- Long side wall of a rover's upper body, with the rim that carries the deck.
- Datum: top outer edge at mid-length; x lengthwise, depths downward.
- End walls lean in by 11 degrees, and meet it at x = ±397.5 at the top.
- Deck: M6 threads at x = -360, 0 and 360, 12.5 mm in. Its seal lies 10.5 to 20.5 mm in. Its solid corners start at x = ±392 and hang 7 mm down.
- Frame: M5 threads at x = ±163, 96 mm down, up to 1.5 mm off lengthwise.
- Floor of the upper body: 1 mm sheet on the frame, its top 80 mm down. It stops about 2 mm short of the wall, also over the wheels, and a bead of sealant closes the gap.
- An air outlet, 150 mm long at mid-length and 80 mm down, needs shielding from spray.
- Tyres of 330 mm turn 19 mm outside, centred at x = ±265, with their tops 65 mm down.
- A light's 5.5 mm lead sleeve enters at x = 60, 14 mm down.
- Load: 86 N down on an end deck screw.
- Outdoors; 200 a year.

One 1.5 mm DC01 blank with one bend gives both wall and rim. The rim is 20.5 mm wide, just enough for the seal's inner edge. A load of 86 N about 11 mm from the wall bends it with 0.95 N m, or some 63 MPa if 40 mm of rim shares it.

The wall is 166 mm deep in the middle, so it hangs 86 mm below the air outlet. Over the wheels' centres it is only 82 mm deep, just enough to cover the floor's edge. There it overlaps the tyres by 17 mm instead of 101, which leaves mud less of a slot to pack into. The edge slopes between x = 140 and 232.

The frame screws get slots 8 mm long and 6 high, for the 1.5 mm lengthwise error. The deck's threads are rivet nuts in 9 mm holes. The ends are cut to the 11 degree lean, and notched 7.5 mm deep at the top to clear the deck's corners.

The model, in CadQuery:

```python
"""Skirt."""

import math
import cadquery as cq

SHEET = 1.5
BEND_R = 1.5
DECK_L, DECK_W, DECK_Z, DECK_LIP, DECK_CORNER = 800, 380, 400, 12, 8
DECK_UNDER = DECK_Z - SHEET
DECK_SCREW_X = 360
DECK_SCREW_Y = 175
DECK_GAP = 3.5
NUT_HOLE = 9
SHELL_X, SHELL_Y, SHELL_Z, SHELL_FLANGE = DECK_L / 2 - 2.5, DECK_W / 2 - 2.5, DECK_UNDER - DECK_GAP, 20.5
SHELL_NOTCH = DECK_LIP - SHEET - DECK_GAP + 0.5  # clears the deck's corners
SIDE_SLOT = (8, 6)
SKIRT_END, SKIRT_MID, STEP_IN, STEP_OUT, LEAN = 82, 166, 140, 232, 11
SIDE_SCREW_X, SIDE_SCREW_Z = 163, 299
LIGHT_Z = 381
LIGHT_LEAD_X, LIGHT_SLEEVE = 60, (5.5, 6)
SIDES = (1, -1)


def tan(degrees):
    return math.tan(math.radians(degrees))


tab, notch, end = DECK_L / 2 - DECK_CORNER - 1, SHELL_X - SHELL_NOTCH * tan(LEAN), SHELL_X - SKIRT_END * tan(LEAN)
half = [(tab, 1), (tab, -SHELL_NOTCH), (notch, -SHELL_NOTCH), (end, -SKIRT_END), (STEP_OUT, -SKIRT_END), (STEP_IN, -SKIRT_MID)]
bend = BEND_R + SHEET

folded = (
    cq.Workplane("YZ")
    .moveTo(0, -SKIRT_MID)
    .lineTo(0, -bend)
    .tangentArcPoint((-bend, 0), relative=False)
    .lineTo(-SHELL_FLANGE, 0)
    .lineTo(-SHELL_FLANGE, -SHEET)
    .lineTo(-bend, -SHEET)
    .tangentArcPoint((-SHEET, -bend), relative=False)
    .lineTo(-SHEET, -SKIRT_MID)
    .close()
    .extrude(SHELL_X, both=True)
)
outline = (
    cq.Workplane("XZ")
    .polyline(half + [(-x, z) for x, z in half[::-1]])
    .close()
    .extrude(2 * SHELL_FLANGE, both=True)
)
nut_holes = (
    cq.Workplane("XY")
    .pushPoints([(x, DECK_SCREW_Y - SHELL_Y) for x in (-DECK_SCREW_X, 0, DECK_SCREW_X)])
    .circle(NUT_HOLE / 2)
    .extrude(3, both=True)
)
side_slots = (
    cq.Workplane("XZ")
    .pushPoints([(side * SIDE_SCREW_X, SIDE_SCREW_Z - SHELL_Z) for side in SIDES])
    .slot2D(*SIDE_SLOT)
    .extrude(SHEET)
)
light_hole = (
    cq.Workplane("XZ")
    .center(LIGHT_LEAD_X, LIGHT_Z - SHELL_Z)
    .circle(LIGHT_SLEEVE[0] / 2)
    .extrude(SHEET)
)

result = folded.intersect(outline).cut(nut_holes).cut(side_slots).cut(light_hole)
```
